- Closes the front of a robot's forearm, where drive shafts and bevel gears are fitted, and keeps their grease in.
- Datum: the wrist's bending axis; distances run forward from it.
- The opening is a 48 mm bore in an aluminium casting. It ends 25 mm from the axis on a ledge, with 45.5 mm behind.
- Inside, gears turn out to 22 mm.
- Outside, the wrist swings past at 42 mm.
- Grease is filled in here, so the closure needs a port for an M10 × 1 taper plug, 8 mm long.
- It comes off only when the gears are replaced, and there is no room for a lever.
- No load but its own grip. 300 a year.

The ledge is only 1.25 mm wide, too narrow for screws, so the cap is pressed in. It is a disc of 48.08 mm in the 48 mm bore, 4 mm thick, and stops on the ledge 3 mm in front of the gears.

Four millimetres are too little for an 8 mm plug. A boss of 20 mm diameter stands 6 mm out in the middle and makes the thread 10 mm long. It ends 35 mm from the axis, so the passing wrist clears its edge by more than 5 mm.

The same thread solves removal: with the plug out, a puller screws into it and draws the cap straight forward.

I turn it from 6061 bar and tap it in a jig. Aluminium grows with the casting, so the press fit holds when the gears run warm.

The part in build123d (millimetres):

```python
"""Head cap."""

import math
from typing import NamedTuple
from build123d import *

X = Vector(1, 0, 0)
Y = Vector(0, 1, 0)
UP, DOWN = (Align.CENTER, Align.CENTER, Align.MIN), (Align.CENTER, Align.CENTER, Align.MAX)
LEAD_IN = 0.5
SMALLEST_BORED = 15
TIGHT = 0.08
PITCH = {3: 0.5, 4: 0.7, 5: 0.8, 6: 1, 8: 1.25, 10: 1.5, 12: 1.75}
FINE_PITCH, FINEST_PITCH = 1.5, 1  # collared plugs, glands and the user socket; taper plugs and motor plugs
SPOT_FACE = {10: 27, 12: 20, 16: 25}
SEAL_RAMP = 1.5, 4  # the cone that opens a seal's lip: height, length


class Bolts(NamedTuple):
    """Like screws on one link. Their heads or washers bear at points and look along out; sink is the counterbore, depth the tapped hole."""
    link: str
    points: list
    out: Vector
    size: int
    length: int
    grip: float
    sink: float = 0
    kind: str = "Screw"
    body: str = ""
    depth: float = 0
    washer: str = ""


class Turned(NamedTuple):
    """Steps (diameter, end) of the outside and the bore of a round piece, from z = start. A seal is pushed onto the diameter land."""
    start: float
    outside: list
    inside: list = []
    land: float = 0


def plane(origin, normal, x_dir=None):
    x_dir = x_dir or (Y if abs(normal.X) > 0.9 else X)
    return Plane(origin, x_dir - normal * x_dir.dot(normal), normal)


HEAD_CAP = Turned(25, [(48 + TIGHT, 29), (20, 35)])
CAP_PORT = Bolts("forearm", [-X * HEAD_CAP.outside[-1][1]], -X, 10, 8, 0, kind="Port plug", depth=10)
J6_AXIS = plane((0, 0, 0), -X)


def outline(corners, inset=0):
    """A face through corners (x, y) or (x, y, radius). inset moves the sides of an anticlockwise outline inward."""
    points, bends = [Vector(*c[:2]) for c in corners], []
    for k, corner in enumerate(corners):
        a, b = (points[k - 1] - points[k]).normalized(), (points[(k + 1) % len(points)] - points[k]).normalized()
        point = points[k] + (a + b) * (inset / b.cross(a).Z if inset else 0)
        radius, half = corner[2] if len(corner) > 2 else 0, math.acos(max(a.dot(b), -1)) / 2
        if radius:
            crown = point + (a + b).normalized() * (radius / math.sin(half) - radius)
            bends.append([point + a * radius / math.tan(half), crown, point + b * radius / math.tan(half)])
        else:
            bends.append([point])
    edges = []
    for bend, after in zip(bends, bends[1:] + bends[:1]):
        edges += [Edge.make_three_point_arc(*bend)] if len(bend) > 1 else []
        edges.append(Edge.make_line(bend[-1], after[0]))
    face = Face(Wire(edges))
    return face if face.normal_at().Z > 0 else -face


def stepped(start, steps, sign, land=0):
    """Points (radius, z) along the outside (sign 1) or the bore (-1) of a turned piece, with a lead-in on each open edge."""
    points = []
    for k, (diameter, end) in enumerate(steps):
        r = diameter / 2
        drilled = sign < 0 and diameter < SMALLEST_BORED
        first, last = (not drilled and (not 0 <= n < len(steps) or sign * (diameter - steps[n][0]) > 4 * LEAD_IN) for n in (k - 1, k + 1))
        points += [(r - sign * LEAD_IN, start), (r, start + LEAD_IN)] if first else [(r, start)]
        height, length = SEAL_RAMP if diameter == land else (LEAD_IN, LEAD_IN)
        points += [(r, end - length), (r - sign * height, end)] if last else [(r, end)]
        start = end
    return points


def half_section(piece):
    bore = stepped(piece.start, piece.inside, -1) or [(0, piece.start), (0, piece.outside[-1][1])]
    return outline(stepped(piece.start, piece.outside, 1, piece.land) + bore[::-1]).moved(Plane.XZ.location)


def seats(bolts, frame=Plane.XY, height=0):
    """Where the heads or washers bear, for a piece that is built on frame."""
    return [frame.location.inverse() * plane(p, bolts.out).offset(height).location for p in bolts.points]


def pitch_of(bolts):
    return {"Grease plug": FINE_PITCH, "User socket": FINE_PITCH, "Lead gland": FINE_PITCH, "Port plug": FINEST_PITCH}.get(bolts.kind) or PITCH[bolts.size]


def tapped_depth(bolts):
    return bolts.depth or math.ceil(bolts.length - bolts.grip + 3.2 * pitch_of(bolts))


def tap(*patterns, frame=Plane.XY):
    for bolts in patterns:
        with Locations(*seats(bolts, frame, -bolts.grip)):
            Cylinder(bolts.size / 2, tapped_depth(bolts), align=DOWN, mode=Mode.SUBTRACT)
        if bolts.sink and not bolts.grip:
            spot_face(bolts, SPOT_FACE[bolts.size], bolts.sink, frame)


def spot_face(bolts, diameter, height, frame=Plane.XY):
    with Locations(*seats(bolts, frame)):
        Cylinder(diameter / 2, height, align=UP, mode=Mode.SUBTRACT)


with BuildPart() as cap:
    revolve(half_section(HEAD_CAP), Axis.Z)
    tap(CAP_PORT, frame=J6_AXIS)

result = cap.part
```
